Between a toy robot's elbow and wrist sits a flat link, which should also offer the child one spare hole for building on. With the elbow hole as datum, the wrist hole is 25 mm away on a parallel axis, the spare hole has to be 25 mm from both, and all three are 13.8 mm in diameter; at the elbow a strip lies on the inner face and a bolt flange of 22 mm on the outer one, while at the wrist a hand with a rounded end of 11.8 mm radius turns on the outer face. Bolts clamp each joint with 70 N and friction alone must hold the pose, a sideways knock of 5 N can come 69 mm from the elbow, and 200,000 links are made a year.

Three holes 25 mm from each other make an equilateral triangle, so the link is a triangular plate with edges rounded 11.8 mm about the wrist and spare holes. The corner at the elbow stands 4.3 mm further out.

Round each hole a ring 16.4 mm across stands level with the rim, and the panel between is sunk 0.55 mm on both faces. The clamp therefore bears on a known ring: 0.3 × 70 N × 7.6 mm gives 0.16 N m of holding friction.

The knock puts 5 N × 69 mm = 345 N mm on the elbow. At 3.3 mm thick the section beside the hole has a modulus of at least 13.5 mm³, so the stress stays below 26 MPa, against about 45 MPa at yield for ABS. Both faces are alike, so one piece serves left and right, and a plain two-plate injection mould makes it.

The model, in OpenSCAD:

```openscad
// Forearm.

$fn = 180;

GRID = 25;
HOLE_D = 13.8;
STRIP_W = 23.6;
STRIP_T = 3.3;
STRIP_EDGE_R = 1.2;
RIM_W = 1.9;
PANEL_DEEP = 0.55;
PANEL_SLOPE = 50;  // degrees from the upright
RING_D = 16.4;
HOLE_CHAMFER = 0.3;
FOREARM_NOSE = 4.3;  // the corner at the elbow stands this much further out

eps = 0.01;

function lean(length, angle) = length * tan(angle);

function polar(radius, angle) = [radius * cos(angle), radius * sin(angle)];

function three_holes(span) = [[0, 0], polar(span, -30), polar(span, 30)];

holes = three_holes(GRID);
corners = [[-FOREARM_NOSE, 0], holes[1], holes[2]];

// The raised ring round a strip's hole, on which the clamp bears.
// Its slope runs on below the panel floor, to the middle of the strip.
module ring() {
    h = STRIP_T / 2;
    top = RING_D / 2;
    rotate_extrude()
        polygon([[0, -h], [top, -h], [top + lean(h, PANEL_SLOPE), 0], [top, h], [0, h]]);
}

module hole(c) {
    h = STRIP_T / 2;
    r = HOLE_D / 2;
    rotate_extrude()
        polygon([
            [0, -h - eps], [r + c + eps, -h - eps], [r, c - h],
            [r, h - c], [r + c + eps, h + eps], [0, h + eps]
        ]);
}

// A round disc with filleted edges, one for each corner of the plate.
module corner_disc() {
    h = STRIP_T / 2;
    r = STRIP_EDGE_R;
    x = STRIP_W / 2 - r;
    rotate_extrude()
        polygon(concat(
            [[0, -h]],
            [for (a = [-90:5:0]) [x + r * cos(a), r - h + r * sin(a)]],
            [for (a = [0:5:90]) [x + r * cos(a), h - r + r * sin(a)]],
            [[0, h]]
        ));
}

module blank() {
    hull()
        for (p = corners) translate(p) corner_disc();
}

// The sunk panel in the upper face, narrowing inward.
module panel(deep) {
    r = STRIP_W / 2 - RIM_W;
    hull()
        for (p = corners)
            translate([p[0], p[1], STRIP_T / 2 - deep])
                cylinder(
                    h = deep + eps,
                    r1 = r - lean(deep, PANEL_SLOPE),
                    r2 = r + lean(eps, PANEL_SLOPE)
                );
}

module flat_plate(deep = PANEL_DEEP) {
    difference() {
        union() {
            difference() {
                blank();
                panel(deep);
                mirror([0, 0, 1]) panel(deep);
            }
            for (p = holes) translate(p) ring();
        }
        for (p = holes) translate(p) hole(HOLE_CHAMFER);
    }
}

flat_plate();
```
